A machine's operator console has a removable lid on a sheet-steel skirt. This part, welded inside the skirt, gives the lid its seat and its threads. Datum: mid-width, y 0 at the cabinet front, negative towards the operator; mm.

- Skirt: outer faces at x ±366 and y −175, corners of 60 radius, 1.52 thick. The seat is level with its upper edge.
- Lid screws: M4 from above at (±356, −12), (±356, −55), (±298, −161) and (0, −161). Nobody can hold a nut below.
- Keep clear of switch nuts, 25 across, at x ±302 and 0, y −82. Go no further back than y 0.
- The skirt's outside is on show, so welding must not pull it out of shape.
- Hands rest on the lid. 60 a year.

A flat U-shaped strip does this without a bend. The laser cuts it from 3.04 mm DC01, thick enough for clinch nuts, which give the lid seven captive M4 threads. It's coated together with the welded console.

Its outer edge follows the skirt's inside with a 0.1 mm gap, so it drops in and locates itself for welding. The strip is 22.4 mm wide. That leaves at least 4.3 mm of metal outside the nut holes at the sides and keeps the inner edge, at x ±342, well away from the switch nuts. It ends at y −2.

To limit heat in the visible skirt, the joint is stitched, not run all round. Notches in the outer edge, five of 100 mm along the front and one of 75 mm on each side, leave lands for the welds. Between the front notches the lands are 20 mm long, so the welder needs no marking out there. Round each front corner, though, the land runs on for 125 mm, and a seam that long could pull the skirt out of shape. The weld drawing must therefore ask for only 20 mm at each end of it, marked out beforehand.

The side notches are only 1.4 mm deep, for the sake of the nuts at y −55. An M4 clinch nut needs about 6.9 mm from centre to edge, and these have 7.0. Notches 1.9 mm deep would leave them only 6.5 mm.

CAD program (OpenSCAD, mm):

```openscad
// Console ledge.

$fn = 96;

SHEET = 1.52;
HEAVY = 3.04;
WELD_GAP = 0.1;
CLINCH_4 = 5.4;  // holes for self-clinching nuts
CONSOLE_W = 732;
CONSOLE_D = 175;
CONSOLE_R = 60;
LEDGE_W = 24;
CONSOLE_SCREWS = [[-356, -12], [356, -12], [-356, -55], [356, -55], [-298, -161], [0, -161], [298, -161]];
eps = 0.01;

module window(size, r) {
    offset(r = r) offset(delta = -r) square(size, center = true);
}

// The console's outline, moved inwards by a distance, up to y = back.
module console(back, by) {
    x = CONSOLE_W / 2;
    hull() {
        for (side = [-1, 1])
            translate([side * (x - CONSOLE_R), CONSOLE_R - CONSOLE_D])
                circle(CONSOLE_R - by, $fn = 240);
        translate([by - x, back - 1])
            square([2 * (x - by), 1]);
    }
}

translate([0, 0, -HEAVY])
linear_extrude(HEAVY)
difference() {
    console(-2, SHEET + WELD_GAP);
    console(-2 + eps, LEDGE_W);

    // gaps between the stitch welds
    for (x = [-240:120:240])
        translate([x, -CONSOLE_D])
            window([100, 10], 2);

    // shallow: the clinch nuts beside them need 6.9 to the edge
    for (side = [-1, 1])
        translate([side * CONSOLE_W / 2, -60])
            window([6, 75], 1.5);

    for (p = CONSOLE_SCREWS)
        translate(p)
            circle(d = CLINCH_4);
}
```
